Please cover the lower forearm of a service robot, from the twisting joint down to the wrist. There are two per robot, 120 a year, in the customer's colour.

Datum: lower face of the joint's hub, on the forearm's axis; depths run downwards.
- Hub: a polished rim, 98 across, which should stay visible.
- Two flat rails hang from it, front and back, their outer faces 25.5 from the axis. Each has an M3 thread on its centre line, 30 down. Near the bottom they are 66 wide.
- Wrist unit: goes on last, screwed to the rails' lower ends. It has a round step, 88 across, from 110 to 113.5 down, then a shoulder 96 across. A channel on it rises inside to 37 down. It is 24 wide and reaches 42.5 out to one side, left or right depending on the arm.

The sleeve turns with all of these. Visitors may grab it.

One tube that slides up from below, before the wrist goes on, needs no seam along the arm. It is sintered in PA12, filled and painted.

It begins 3 mm below the hub, so the polished rim shows as a ring, and it ends 113 mm down, half a millimetre short of the wrist's shoulder. Outside it tapers from 104 mm to 100 mm, with a wall of about 2.5 mm. The lower end laps the wrist's step by 3 mm, which hides the joint.

Both sides are flattened over the lower part, 94 mm across outside and 89 mm inside. That still leaves 2 mm beside the wrist's channel. With both sides alike, one sleeve serves either arm.

Two 10 mm posts reach in to the rails. Each takes one M3 screw on a 3 mm floor, so a pull along the arm or a twist goes into the rails. Against a sideways push at the lower end only friction holds: both screws lie on one line, and the sleeve rocks about it until a flat meets the wrist's step, 0.5 mm away. The step then passes the push to the rails that it is screwed to. A shallow groove runs down from each screw, and four small holes ring the top.

The part in FreeCAD (millimetres):

```python
"""Forearm sleeve. z points up along the forearm's axis; the hub's lower face, the brief's datum, is at z = -298."""

import FreeCAD as App
import Part
from FreeCAD import Vector

BOTH = (1, -1)
BOSS, SEAT = 10, 3  # a shell's screw boss, and its floor under the head
CLEAR = {2: 2.2, 3: 3.4, 4: 4.5, 5: 5.5, 6: 6.6, 8: 9}  # ISO 273

SERVO_L = 38
HUB_FACE = -16
SHIM_T, PLATE_T = 1, 6  # the rails stand SERVO_L + SHIM_T apart, and are PLATE_T thick
PLATE_X = ((SERVO_L + SHIM_T) / 2, (SERVO_L + SHIM_T) / 2 + PLATE_T)
WRIST_Z = -282
CUFF_Z = -408
SLEEVE_SCREW = -328


def outline(points):
    """A face through these points."""
    return Part.Face(Part.makePolygon(points + points[:1]))


def prism(corners, axis, a, b):
    """An outline extruded from a to b along "x" (corners are y, z) or "y" (x, z)."""
    if axis == "x":
        return outline([Vector(a, u, v) for u, v in corners]).extrude(Vector(b - a, 0, 0))
    return outline([Vector(u, a, v) for u, v in corners]).extrude(Vector(0, b - a, 0))


def turned(profile):
    """A profile of (radius, z) revolved about z."""
    return outline([Vector(r, 0, z) for r, z in profile]).revolve(Vector(0, 0, 0), Vector(0, 0, 1), 360)


def block(x0, x1, y0, y1, z0, z1):
    return Part.makeBox(abs(x1 - x0), abs(y1 - y0), abs(z1 - z0), Vector(min(x0, x1), min(y0, y1), min(z0, z1)))


def rod(d, at, way, length, start=0):
    way = Vector(*way).normalize()
    return Part.makeCylinder(d / 2, length - start, Vector(*at) + way * start, way)


def seat(at, way, reach=150, hole=CLEAR[3]):
    """The hole and counterbore in a boss that stands on the frame at this point."""
    return rod(hole, at, way, SEAT, -0.5).fuse(rod(6.4, at, way, reach, SEAT))


def pocket(s):
    """The recess with rounded corners around a screw."""
    b = block(-4.5, 4.5, s * 50.3, s * 55, SLEEVE_SCREW - 4.5, SLEEVE_SCREW + 4.5)
    return b.makeFillet(1, [e for e in b.Edges if e.BoundBox.YLength > 1])


top, low, mounts = WRIST_Z + HUB_FACE - 3, CUFF_Z - 3, [((0, s * PLATE_X[1], SLEEVE_SCREW), (0, s, 0)) for s in BOTH]

sleeve = turned([(0, low), (49.2, low), (50, low + 0.8), (52, top - 0.8), (51.2, top), (0, top)])
cavity = turned([(0, low), (47.5, low), (49.5, top), (0, top)]).cut(
    [rod(BOSS, *m, 40) for m in mounts] + [block(s * 44.5, s * 60, -40, 40, low, top - 36) for s in BOTH])
sleeve = sleeve.cut(cavity).removeSplitter()

for s in BOTH:
    sleeve = sleeve.cut(prism([(s * 47, low), (s * 47, top - 44), (s * 55, top - 38), (s * 55, low)], "y", -40, 40))
for m in mounts:
    sleeve = sleeve.cut(seat(*m))
for s in BOTH:
    sleeve = sleeve.cut(prism([(s * 49.1, low), (s * 50.6, SLEEVE_SCREW), (s * 55, SLEEVE_SCREW), (s * 55, low)], "x", -0.8, 0.8))
for s in BOTH:
    sleeve = sleeve.cut(pocket(s))
    sleeve = sleeve.cut(rod(3.5, (0, 0, top - 9), (s, 1, 0), 60, -60))

result = sleeve.removeSplitter()
Part.show(result)
```
